The arm cylinder of a rock breaker needs its closed end, which also pins it to the boom. Distances are from the pin's axis; 40 are made a year.

- The pin is 70, in a bush 85 outside and 64 long, with a dust seal 6 wide at each side. The lugs stand 78 apart.
- The boom's back lies 91.5 away, and the cylinder swings over it.
- The barrel is a tube of 133.35 outside and 111.1 inside. It begins at 165 and is welded on.
- Oil at 25 MPa pushes with 242 kN. With the piston at its outer stop, the barrel's joint carries all of it.
- The piston comes back to 175 and stops on this part. An M24 bolt head, 41.6 over its corners and 15 high, stands out of it.
- Oil enters from the side, square to the pin, at 118, through a fitting with a 19.8 spigot.

Turned from one S355 bar to the barrel's own 133.35, the part needs no separate eye and no weld between eye and cap. Its end is a half ball of 66.7 radius, which clears the boom's back by 25 at any angle. Two milled flats make the eye 76 wide, for 1 mm of play at each lug, and an 85 bore takes bush and seals.

The barrel's joint is the critical place. A 45° bevel opens nearly the whole wall to the weld, with a root gap of 4, and a spigot 10 long centres the tube and backs the root. Over the full wall, 242,000 / 4,267 mm² gives 57 MPa.

A 46 recess from the front, 69 deep, swallows the bolt's head, and the ring round it is the piston's stop. The 20 port is drilled from the side into that recess, so oil reaches the piston even when it is fully home.

The model, in build123d:

```python
"""Crowd base."""

import math
from collections import namedtuple
from build123d import *

EDGE = 1  # lead-in chamfer
INCH = 25.4
BIG, SMALL = 70, 60  # pins
BUSH_WALL = 7.5
SEAL_W = 6
BUSH_L = {BIG: 64, SMALL: 50}
EYE_W = {d: length + 2 * SEAL_W for d, length in BUSH_L.items()}
Ram = namedtuple("Ram", "bore tube wall rod ring pin closed stroke port_turn band")
CROWD = Ram(35 / 8 * INCH, 133.35, 11.112, 76.2, 165.1, BIG, 1710, 1085, 40, 440)
BASE_FLATS, BASE_PORT, BASE_L, BASE_SPIGOT = 124, 118, 165, 10
ROOT_GAP = 4
ROOT_STOP = 1
Drilled = namedtuple("Drilled", "at along d depth tap thread pitch", defaults=(0, 0, 0))


def drill(holes):
    """Yields the cutters for holes, in place; each ends in the drill's point."""
    for hole in holes:
        r, full = hole.d / 2, max(hole.tap, hole.d) / 2
        half = [(0, 0), (full, 0), *([(full, hole.thread), (r, hole.thread)] if hole.tap else []), (r, hole.depth), (0, hole.depth + 0.6 * r)]
        cutter = Solid.revolve(Face(Wire.make_polygon([(x, 0, z) for x, z in half])), 360, Axis.Z)
        yield Plane(hole.at, z_dir=hole.along) * cutter


def sink(holes):
    if holes:
        add(list(drill(holes)), mode=Mode.SUBTRACT)


def half_section(outside, inside=()):
    """Half the section of a round piece from rows (diameter, z); a third number is the radius of an arc up to that row, negative if hollow."""
    low, high = outside[0][1], outside[-1][1]
    core = list(inside) or [(0, low), (0, high)]
    rows = [*outside, *([(0, high)] if core[-1][1] != high else []), *core[::-1], *([(0, low)] if core[0][1] != low else [])]
    lines = []
    for a, b in zip(rows, rows[1:] + rows[:1]):
        start, end = Vector(a[0] / 2, 0, a[1]), Vector(b[0] / 2, 0, b[1])
        if len(b) > 2:
            chord = end - start
            bulge = b[2] - math.copysign(math.sqrt(b[2] ** 2 - chord.length**2 / 4), b[2])
            lines.append(Edge.make_three_point_arc(start, (start + end) / 2 + Vector(chord.Z, 0, -chord.X).normalized() * bulge, end))
        elif start != end:
            lines.append(Edge.make_line(start, end))
    return Face(Wire(lines))


def block(x0, x1, y0, y1, z0, z1, mode=Mode.ADD):
    """Adds a box to the part that is being built."""
    add(Solid.make_box(x1 - x0, y1 - y0, z1 - z0, Plane((x0, y0, z0))), mode=mode)


def stub(at, along, d, length, mode=Mode.ADD):
    """Adds a cylinder to the part that is being built."""
    add(Solid.make_cylinder(d / 2, length, Plane(at, z_dir=along)), mode=mode)


def eye(outside, inside, holes, pin, flats_to):
    """A round blank with two flats and a seat for bush and dust seals."""
    half = EYE_W[pin] / 2
    with BuildPart() as part:
        revolve(half_section(outside, inside), Axis.Z)
        for low in (half, -half - 50):
            block(low, low + 50, -100, 100, -100, flats_to, Mode.SUBTRACT)
        stub((-half, 0, 0), (1, 0, 0), pin + 2 * BUSH_WALL, 2 * half, Mode.SUBTRACT)
        chamfer([e for e in part.edges().filter_by(GeomType.CIRCLE) if abs(e.radius - pin / 2 - BUSH_WALL) < 0.01], EDGE)
        sink(holes)
    return part.part


def base_rows(ram):
    """A bevel of 45 degrees opens the barrel's whole wall to the weld. The root pass melts the step that the barrel stands on, and the spigot backs it."""
    r, top, root = ram.tube / 2, BASE_L + BASE_SPIGOT, ram.bore + 2 * ROOT_STOP
    weld = [(ram.tube, BASE_L - ROOT_GAP - (ram.tube - root) / 2), (root, BASE_L - ROOT_GAP), (root, BASE_L)]
    return ([(0, -r), (ram.tube, 0, r), *weld, (ram.bore - 0.2, BASE_L), (ram.bore - 0.2, top - 1), (ram.bore - 2.2, top)],
            [(0, BASE_PORT - 12), (46, BASE_PORT - 12), (46, top)], [Drilled((0, r, BASE_PORT), (0, -1, 0), 20, r - 14)])


ram = CROWD

result = eye(*base_rows(ram), ram.pin, BASE_FLATS)
```
